- Four of these hold a lift-out rice container down on the deck of a kitchen machine.
- The container's base is 3 mm stainless sheet with slots 8.4 mm wide, open to the front. It is set down 12 mm too far back and pushed forward until the slots close round the blocks.
- The blocks stand in two pairs, 137 mm apart from front to back. The deck has a captive M4 thread at each place, open from above.
- The paddle drive twists the container with 5 N m, which lifts one pair with 36 N.
- Daily sliding, wet rice, vinegar and cloths; no tools when the container is taken out.
- 800 a year.

The base must slide under something that stays put, so each block is a small mushroom. It is turned from stainless 303, which stands the vinegar and machines easily.

The neck is 8 mm across, 0.4 mm less than the slot. It is 3.2 mm long, so the 3 mm base slides with 0.2 mm to spare and can't rattle far. The 16 mm head laps the slot by 3.8 mm on each side, ample for 36 N shared by two blocks.

A 4.5 mm hole lets an M4 screw clamp the neck's end on the deck, and the tightened screw never pinches the base. The total height is 7.5 mm. The head's top edge and the neck's foot have 0.3 mm chamfers. So has the head's lower rim, which the base slides under and a cloth or finger meets; left sharp, it would snag the cloth and could cut the finger. That takes 0.3 mm off the lap's flat, which leaves 3.5 mm.

CAD program (build123d, mm):

```python
"""Setting block."""

from build123d import *

THICK = 3
SETTING_BLOCK_H = 7.5


def outline(*corners):
    """A polygon; a corner's third number rounds it."""
    with BuildSketch() as sketch:
        Polygon(*[c[:2] for c in corners], align=None)
        for c in corners:
            if len(c) > 2:
                fillet(sketch.vertices().sort_by_distance((*c[:2], 0))[0], c[2])
    return sketch.sketch


def turned(*steps, bore=0, ends=0.5):
    """Revolves steps (diameter, from, to) about z, with chamfers at both ends."""
    rim = [(d / 2, z) for d, z0, z1 in steps for z in (z0, z1)]
    (r0, z0), (r1, z1) = rim[0], rim[-1]
    if ends:
        rim = [(r0 - ends, z0), (r0, z0 + ends), *rim[1:-1], (r1, z1 - ends), (r1 - ends, z1)]
    lead = min(ends, 0.3) if bore else 0
    core = [(bore / 2 + lead, z1), (bore / 2, z1 - lead), (bore / 2, z0 + lead), (bore / 2 + lead, z0)] if lead else [(bore / 2, z1), (bore / 2, z0)]
    revolve(Plane.XZ * outline(*rim, *core), Axis.Z)


with BuildPart() as stud:
    turned((8, 0, THICK + 0.2), (16, THICK + 0.2, SETTING_BLOCK_H), bore=4.5, ends=0.3)
    chamfer(stud.edges().sort_by_distance((-8, 0, THICK + 0.2))[0], 0.3)  # the head's lower rim, which a cloth or finger meets

result = stud.part
```
